- This sliding member opens and shuts the paths of a five-port air valve. Datum: the middle of the supply chamber.
- Six fixed rubber seals for a 20 mm shaft sit at -40, -24, -8, 8, 24 and 40 mm. Chambers lie midway between them. The rings round the seals have a 20.4 mm bore and rims reaching 2.4 mm each side of a seal.
- At centre all chambers are shut. A 7 mm stroke toward + joins the chamber at 0 to -16, and 16 to 32; toward - it joins 0 to 16, and -16 to -32. Each opening needs about 150 mm².
- Pistons bear on its ends at -52 and +60, with up to 855 N. Each has a 17.3 mm thimble, 27.7 long, then an 8 mm nose, 5 long.
- Room beyond +44, at any stroke: 23 mm diameter, tapering to 20.4 mm at +42.3. It is inserted from the + end and must not fit reversed.
- Greased once; dry air at 16 bar.

Three equal lands of 20 keep the supply pressure balanced. Two necks of 12, centred at -16 and +16, make the connections.

- Each neck is 13.2 long between land edges, so the four inner seals are overlapped by 1.4 at centre; the outer two never leave their lands. After a 7 stroke the ring opening past the rim is 2.4 wide, about 155 mm².
- Lands meet the seals on 20 degree ramps with rounded toes, so the rubber is lifted gently.
- Pockets of 17.5 x 28 leave the thimbles loose, and the pistons seat on the spool's ends. An 8.5 hole clears each nose.
- The smallest area under load is the face of the - end, between its rounded edge and the pocket's chamfer: about 28 mm². At 855 N it sees about 30 MPa.
- The + end is 21.5 thick and cannot enter the 20.4 rings, so reversed fitting is impossible.

It is turned from 7075-T6. The lands are ground together for one diameter, then hard-anodised against wear.

The model, in OpenSCAD:

```openscad
// Spool. z runs from its - end; the datum, the middle of the supply chamber, is at z = 52.
// MID and CHAMBERS count from the valve body's end, 13 below the spool's.

$fn = 96;
eps = 0.01;

LENGTH = 138;
MID = 65;  // supply chamber
PITCH = 16;  // from chamber to chamber
CHAMBERS = [for (k = [-2:2]) MID + k * PITCH];  // of ports 3, 2, 1, 4, 5
LEAD_IN = 0.8;  // length of the chamfer round the + end
LEAD_ANGLE = 30;
LEAD_RISE = LEAD_IN * tan(LEAD_ANGLE);
RECESS_H = 1.5;
BUFFER_T = 2;
BREAK = 0.2;
STROKE = 7;  // each way
OVERLAP = 1.4;  // the stroke opens a ring gap of about 155 mm2 at the seal
LAND_D = 20;
NECK_D = 12;
NECK_R = 2;
RAMP_L = 0.8;  // each land enters its seal on a ramp with a round toe
RAMP_ANGLE = 20;
RAMP_R = 0.4;
RAMP_RISE = RAMP_L * tan(RAMP_ANGLE);
NECK_L = PITCH - 2 * (OVERLAP + RAMP_L);
KEY_D = 21.5;  // the + end is too thick for the rings round the seals, so the spool goes in one way round only
KEY_L = 9;
KEY_CONE = (KEY_D - LAND_D) / 2 / tan(LEAD_ANGLE);
POCKET_D = 17.5;
POCKET_DEPTH = 28;
NOSE_ROOM = 8.5;
PISTON_H = 5.5;
NOSE_L = 5;
PISTON_Z = BUFFER_T - RECESS_H + STROKE;
SPOOL_Z = PISTON_Z + PISTON_H;
SPOOL_L = LENGTH - 2 * SPOOL_Z;
NECKS = [for (i = [1, 3]) CHAMBERS[i] - SPOOL_Z];

function arc(centre, radius, from, to, steps = 12) =
    [for (i = [0:steps]) let (a = from + (to - from) * i / steps)
        centre + radius * [cos(a), sin(a)]];

r = LAND_D / 2;
key = SPOOL_L - KEY_L;

// round toe of a ramp that starts at height 0
toe = arc([r - RAMP_RISE - RAMP_R / tan(45 + RAMP_ANGLE / 2), RAMP_R], RAMP_R, -90, -RAMP_ANGLE);

// from the middle of a neck up to the land
flank = concat(
    arc([NECK_D / 2 + NECK_R, NECK_L / 2 - NECK_R], NECK_R, 180, 90),
    [for (p = toe) p + [0, NECK_L / 2]],
    [[r, NECK_L / 2 + RAMP_L]]
);
last = len(flank) - 1;
necks = [for (z = NECKS, way = [-1, 1], i = [0:last])
    let (p = flank[way > 0 ? i : last - i]) [p[0], z + way * p[1]]];

module half() {
    polygon(concat(
        [[0, 0]],
        toe,
        [[r, RAMP_L]],
        necks,
        [
            [r, key - KEY_CONE],
            [KEY_D / 2, key],
            [KEY_D / 2, SPOOL_L - LEAD_IN],
            [KEY_D / 2 - LEAD_RISE, SPOOL_L],
            [0, SPOOL_L]
        ]
    ));
}

// half section of a pocket, open at height 0
module pocket() {
    polygon([
        [-eps, -eps],
        [POCKET_D / 2 + BREAK + eps, -eps],
        [POCKET_D / 2, BREAK],
        [POCKET_D / 2, POCKET_DEPTH],
        [NOSE_ROOM / 2, POCKET_DEPTH],
        [NOSE_ROOM / 2, POCKET_DEPTH + NOSE_L],
        [-eps, POCKET_DEPTH + NOSE_L]
    ]);
}

module spool() {
    rotate_extrude()
        difference() {
            half();
            // pockets for the pistons
            pocket();
            translate([0, SPOOL_L]) mirror([0, 1]) pocket();
        }
}

spool();
```
